Behind a room-sealed boiler, this part leads outside air from the wall down to the burner's inlet. Distances are from the casting's flat back face, the boiler's centreline and the floor.

- The wall is 110 mm behind the face; the side panels are 126 mm from the centreline.
- A soft sealing rope lies in the face as a ring, 198 x 648 inside and 8 wide, centred at height 448.
- M5 threads in the face: 113.5 mm each side, at heights 148, 348, 548 and 748.
- Air leaves through a 116 x 84 opening in the face at height 178.
- Air arrives through a steel sleeve, 160 x 277 with 20 mm corners, centred at height 610. It ends 68 mm from the face and is joined on airtight.
- An 84 x 118 flue duct runs through the sleeve to the face, with a 138 x 148 x 2 flange there. At least 60 cm² must stay free beside it.
- Pressure: a few pascals. Damp outside air.
- 3,000 a year.

The air beside the flue duct sets the depth. With 70 mm inside and a hollow about 184 wide, (184 - 84) x 70 leaves 70 cm², or about 69 once the duct's flange is taken off.

A folded box would have corner seams to close against the room. I draw it in one piece from 1 mm galvanised DX53D, a deep-drawing grade, so the only joint in its walls is at the sleeve. The commoner DX51D is meant for bending and could tear at the corners. Drawing asks for 30 mm corners, 5 mm bends and sides sloped by 2 degrees.

The hollow is 186 x 636 at its mouth. Even after the slope and bends, about 5 mm of flat remains on each side of the sleeve's hole, enough for the weld. The flange is 242 x 680, which covers the rope and carries eight 6 mm screw holes outside it. The holes are pierced after drawing, so they keep their places.

The part in FreeCAD (millimetres):

```python
"""Air box, about the middle of its flange, 448 above the floor; z = 0 is the casting's face, z points to the wall and y up."""

import FreeCAD as App
import Part
from FreeCAD import Vector
from math import radians, tan

LOOSE_M5 = 6
FLUE_Z = 610
AIR_BOX, AIR_BOX_Z = ((186, 636), (242, 680), 30, 70, 2, 5, 1), 448
AIR_SCREWS = [(s * 113.5, k * 200) for s in (-1, 1) for k in (-1.5, -0.5, 0.5, 1.5)]
SPIGOT = (160, 277, 20)  # width, height, corner
SPIGOT_HOLE = (SPIGOT[0] + 0.4, SPIGOT[1] + 0.4, SPIGOT[2] + 0.2)


def rounded(width, height, corner):
    """A rectangle with rounded corners, 100 thick."""
    block = Part.makeBox(width, height, 100, Vector(-width / 2, -height / 2, 0))
    upright = [e for e in block.Edges if abs(e.CenterOfMass.z - 50) < 1]
    return block.makeFillet(corner, upright)


def tapered(width, height, corner, depth, slope, z):
    """The parts of a block with rounded corners that narrows from z upwards."""
    x, y = width / 2 - corner, height / 2 - corner
    top = corner - depth * tan(radians(slope))
    section_x = [(-x - corner, z), (x + corner, z), (x + top, z + depth), (-x - top, z + depth)]
    section_y = [(-y - corner, z), (y + corner, z), (y + top, z + depth), (-y - top, z + depth)]
    points_x = [Vector(u, -y, v) for u, v in section_x]
    points_y = [Vector(-x, u, v) for u, v in section_y]
    parts = [
        Part.Face(Part.makePolygon(points_x + points_x[:1])).extrude(Vector(0, 2 * y, 0)),
        Part.Face(Part.makePolygon(points_y + points_y[:1])).extrude(Vector(2 * x, 0, 0)),
    ]
    for sx, sy, angle in ((1, 1, 0), (-1, 1, 90), (-1, -1, 180), (1, -1, 270)):
        quarter = Part.makeCone(corner, top, depth, Vector(0, 0, 0), Vector(0, 0, 1), 90)
        quarter.rotate(Vector(0, 0, 0), Vector(0, 0, 1), angle)
        quarter.translate(Vector(sx * x, sy * y, z))
        parts.append(quarter)
    return parts


def hump(pressing, skin=0):
    """All that lies under the inner face of a pressing, or under a face skin further out."""
    (width, height), (flange_w, flange_h), corner, depth, slope, radius, t = pressing
    grow = skin * tan(radians(45 - slope / 2))
    raised = tapered(width + 2 * grow, height + 2 * grow, corner + grow, depth, slope, skin)
    base = Part.makeBox(2 * flange_w, 2 * flange_h, 20 + skin, Vector(-flange_w, -flange_h, -20))
    solid = base.multiFuse(raised).removeSplitter()
    rim = [e for e in solid.Edges if e.CenterOfMass.z > skin + depth - 0.5]
    solid = solid.makeFillet(radius + skin, rim)
    foot = [
        e for e in solid.Edges
        if abs(e.CenterOfMass.x) < flange_w / 2
        and abs(e.CenterOfMass.y) < flange_h / 2
        and abs(e.CenterOfMass.z - skin) < 0.5
    ]
    return solid.makeFillet(radius + t - skin, foot)


def pressed(pressing):
    flange = rounded(*pressing[1], pressing[2])
    return flange.common(hump(pressing, pressing[-1])).cut(hump(pressing))


spigot_hole = rounded(*SPIGOT_HOLE)
spigot_hole.translate(Vector(0, FLUE_Z - AIR_BOX_Z, 0))
screw_holes = [Part.makeCylinder(LOOSE_M5 / 2, 100, Vector(x, y, 0)) for x, y in AIR_SCREWS]

result = pressed(AIR_BOX).cut(spigot_hole).cut(screw_holes).removeSplitter()
Part.show(result)
```
